This upright carries one knee of a sit-to-stand rig and lets the knee's height be set by hand; four are needed a year, for indoor use. From the middle of its foot, its outer face bolts to an aluminium block with M8 threads at ±24 mm, 15.5 and 65.5 mm up, and 8 mm dowels at ±24 mm, 40.5 mm up, while a foot plate's edge stands 30 mm inward of that face and a recess 82 mm wide surrounds the foot. Above, a sliding bar 50 mm wide and 12.7 mm thick must lie flush with the block's face, with a tongue 19.9 mm wide and 3.18 mm high on its inner side and its lower end set anywhere from 179.5 to 260.5 mm up; two M6 screws 271.5 and 321.5 mm up clamp it, and the joint takes 800 N downward and 420 N m in the plane of the bar.

The bar has to hold 420 N m at any height setting without leaning on screw friction. I mill it from 25 mm S235 flat. Above 172 mm a 12.7 mm step makes room for the sliding bar, and a groove 20 mm wide and 3.4 mm deep takes its tongue. The groove is deeper than the tongue, so the flat faces clamp.

At 340 mm tall it keeps 79.5 mm of tongue engaged at the highest setting: 6 x 420,000/(3.18 x 79.5²) = 125 MPa. The grooved section has a modulus of about 5,030 mm³ and sees 83 MPa.

The foot widens to 75 mm, which leaves 6 mm of steel outside the screw heads' bores. These bores are 9 mm deep, because a lower head left proud would strike the foot plate 5 mm away. The clamp screws thread into the bar itself, so no loose nuts are needed.

The part in build123d (millimetres):

```python
"""Lower shank, drawn lying flat: y is the height above the middle of its foot, z points outward, and the outer face is z = 0."""

from build123d import *

CLEAR = {3: 3.4, 4: 4.5, 5: 5.5, 6: 6.6, 8: 9.0}
DOWEL_SLIP = 0.03
BASE_T = 9.53
BLOCK_H = 81
SHANK_W, SHANK_T = 50, 12.7
LOWER_T, LOWER_H, FLARE_W, FLARE_H, LEDGE_H = 25, 340, 75, 118, 172
GROOVE_W, GROOVE_D, GROOVE_R = 20, 3.4, 5  # the groove's end has the cutter's radius
FLARE_SCREWS = [(x, BLOCK_H / 2 + y) for x in (-24, 24) for y in (-25, 25)]
FLARE_DOWELS = [(x, BLOCK_H / 2) for x in (-24, 24)]
FLARE_BORE = 15
FLARE_BORE_H = 9
CLAMP_Z = (281, 331)
CLAMP_SCREWS = [(0, z - BASE_T) for z in CLAMP_Z]


def lower_shank_outline():
    with BuildSketch() as outline:
        half = [(FLARE_W / 2, 0), (FLARE_W / 2, FLARE_H), (SHANK_W / 2, LEDGE_H), (SHANK_W / 2, LOWER_H)]
        Polygon(*half, *[(-x, y) for x, y in reversed(half)], align=None)
    return outline.sketch


with BuildPart() as bar:
    extrude(lower_shank_outline(), amount=-LOWER_T)
    with Locations((0, LEDGE_H)):
        Box(FLARE_W, LOWER_H, SHANK_T, align=(Align.CENTER, Align.MIN, Align.MAX), mode=Mode.SUBTRACT)
    with BuildSketch(Plane.XY.offset(-SHANK_T)):
        with Locations((0, LEDGE_H)):
            RectangleRounded(GROOVE_W, LOWER_H, GROOVE_R, align=(Align.CENTER, Align.MIN))
    extrude(amount=-GROOVE_D, mode=Mode.SUBTRACT)
    with Locations(CLAMP_SCREWS):
        Hole(6 / 2)
    with Locations(FLARE_DOWELS):
        Hole((8 + DOWEL_SLIP) / 2)
    with Locations(Pos(0, 0, -LOWER_T) * Rot(0, 180, 0)), Locations(FLARE_SCREWS):
        CounterBoreHole(CLEAR[8] / 2, FLARE_BORE / 2, FLARE_BORE_H)

result = bar.part
```
